At a robot's elbow, two buffers stop the arm after an overrun, and this part carries them, one on each side. It is held by six of the M6 screws of a reducer flange (159 mm across, screws 30° apart on a 146 mm circle), round a 133 mm barrel. The arm sweeps past 28 mm in front of the flange face, and its striker between radii 85 and 130 mm. Each buffer is a sector from 85 to 122 mm radius, 22° long and 36 mm thick, from 10 mm behind the flange face to 26 mm in front. It has two M5 screws at 97 mm radius, 18 mm apart. Seen from behind the flange, the buffers' free faces stand 41.5° clockwise and 58.5° anticlockwise of the six screws' middle. Crashes bring 8 kN on average, with peaks near 17 kN, at 104 mm radius. The yearly need is 150 blocks.

Between the free faces lie 100°. Less two buffers of 22°, that leaves a lug of 56°, which reaches out to 122 mm and is 36 mm thick, like the buffers it backs. Its two flanks are radial and tapped M5.

A curved foot joins it to all six screws. The foot is 19 mm thick, so that the 6 mm screw heads still pass the arm by 3 mm, and ends at 81 mm radius, inside the striker's path. Its bore clears the barrel by 0.3 mm all round.

By friction the screws hold 6 × 15 kN × 0.15 = 13.5 kN in a straight push. But a blow passes about 65 mm from the centre of the six and turns the block too, so that it slips at about 8 kN. Friction thus only just matches the average blow; at the peak the block shifts by some tenths of a millimetre, and the screws' shanks take the rest.

S355 plate is plasma cut to the outline. Lug and foot are milled to thickness, the bore is milled out of 2.3 mm of stock, and the holes are drilled.

CAD program (CadQuery, mm):

```python
"""J3 stop block. The origin is on the reducer's axis, 26 mm in front of the flange face; +Z points from the arm to the flange. The six screws' middle lies at 167.5 degrees from +X."""

import math
import cadquery as cq


def polar(radius, angle):
    return radius * math.cos(math.radians(angle)), radius * math.sin(math.radians(angle))


def ring(circle, count, first=0):
    return tuple(polar(circle / 2, first + 360 * k / count) for k in range(count))


J3_FOLDED, J3_OPEN = 37, 250  # between upper arm and forearm; the stop uses up its stroke before the wrist meets the shoulder
OVERRUN = 1  # from a limit to its buffer
DRILL_POINT = 140
PITCH = {3: 0.5, 4: 0.7, 5: 0.8, 6: 1, 8: 1.25, 10: 1.5, 12: 1, 14: 1.5, 16: 1.5, 25: 1.5, 32: 1.5}
TAP_DRILL = {3: 2.5, 4: 3.3, 5: 4.2, 6: 5, 8: 6.8, 10: 8.5, 14: 12.5, 25: 23.5}
CLEARANCE = {3: 3.4, 4: 4.5, 5: 5.5, 6: 6.6, 8: 9, 10: 11}
J3_STOP_AT = 167.5
J3_DOG = (85, 122, -57.5, 45)
STOP_Z, STOP_FOOT = 6, 19  # from the reducer's output face to the block; thickness of its foot
BUFFER_SCREW = (6, 10, 5, 9.5)

# The reducer: output face at z = 0, input toward +z. Screw rings are (circle, count, thread, first angle).
pilot = 133
flange = (32, 50)
case_ring = (146, 12, 6, J3_STOP_AT - 2.5 * 30)

# A stop block: a curved foot under some of a reducer's case screws, and a lug with a buffer on each side.
# The dog meets the buffers at the two angles `faces`. A buffer is so many degrees long.
screws = 6
foot = 81
radii = J3_DOG[:2]
thick = 36
buffer = 22
faces = (J3_DOG[2] + J3_DOG[3] / 2 + J3_OPEN + OVERRUN - 90, J3_DOG[2] - J3_DOG[3] / 2 + J3_FOLDED - OVERRUN + 270)


def point_of(d):
    return d / 2 / math.tan(math.radians(DRILL_POINT / 2))


def sector(inner, outer, middle, span):
    """Part of a ring, as thick as the block."""
    first, last = middle - span / 2, middle + span / 2
    return (
        cq.Workplane("XY")
        .moveTo(*polar(outer, first))
        .threePointArc(polar(outer, middle), polar(outer, last))
        .lineTo(*polar(inner, last))
        .threePointArc(polar(inner, middle), polar(inner, first))
        .close()
        .extrude(thick)
    )


def tapped(thread, depth):
    """The cut of a blind tapped hole, from the origin toward +Z."""
    r, drill = thread / 2, TAP_DRILL[thread]
    end = depth + 3 * PITCH[thread]
    return (
        cq.Workplane("XZ")
        .polyline([(0, 0), (r, 0), (r, depth), (drill / 2, depth), (drill / 2, end), (0, end + point_of(drill))])
        .close()
        .revolve(360, (0, 0), (0, 1))
        .val()
    )


circle, count, thread, first = case_ring
low, high = faces
under = flange[0] - STOP_Z
seat = (pilot + 0.6) / 2

# Foot and lug
block = sector(seat, foot, first + 180 * (screws - 1) / count, 360 * (screws - 0.5) / count)
block = block.union(sector(circle / 2, radii[1], (low + high) / 2, high - low - 2 * buffer))
block = (
    block.edges("|Z")
    .filter(lambda e: abs(math.hypot(e.Center().x, e.Center().y) - foot) < 0.01)
    .fillet(3.5)
)

# The two faces of the foot
block = block.cut(cq.Workplane("XY", origin=(0, 0, under)).circle(foot + 2).extrude(thick - under + 0.1))
block = block.cut(cq.Workplane("XY", origin=(0, 0, under - STOP_FOOT)).circle(foot + 2).extrude(-(under - STOP_FOOT + 0.1)))

# A stop block is held by the first screws of its reducer's case
block = block.cut(
    cq.Workplane("XY")
    .pushPoints(ring(circle, count, first)[:screws])
    .circle(CLEARANCE[thread] / 2)
    .extrude(thick)
)

# Buffer screws, two in each side of the lug
inner, outer = radii
tap = tapped(BUFFER_SCREW[2], 12)
for angle, inward in ((high - buffer, -90), (low + buffer, 90)):
    side = cq.Plane(
        origin=(*polar(inner + (outer - inner) / 3, angle), thick / 2),
        xDir=(0, 0, 1),
        normal=(*polar(1, angle + inward), 0),
    )
    block = block.cut(
        cq.Workplane(side)
        .pushPoints([(-thick / 4, 0), (thick / 4, 0)])
        .eachpoint(lambda place: tap.moved(place), useLocalCoordinates=True)
    )

result = block
```
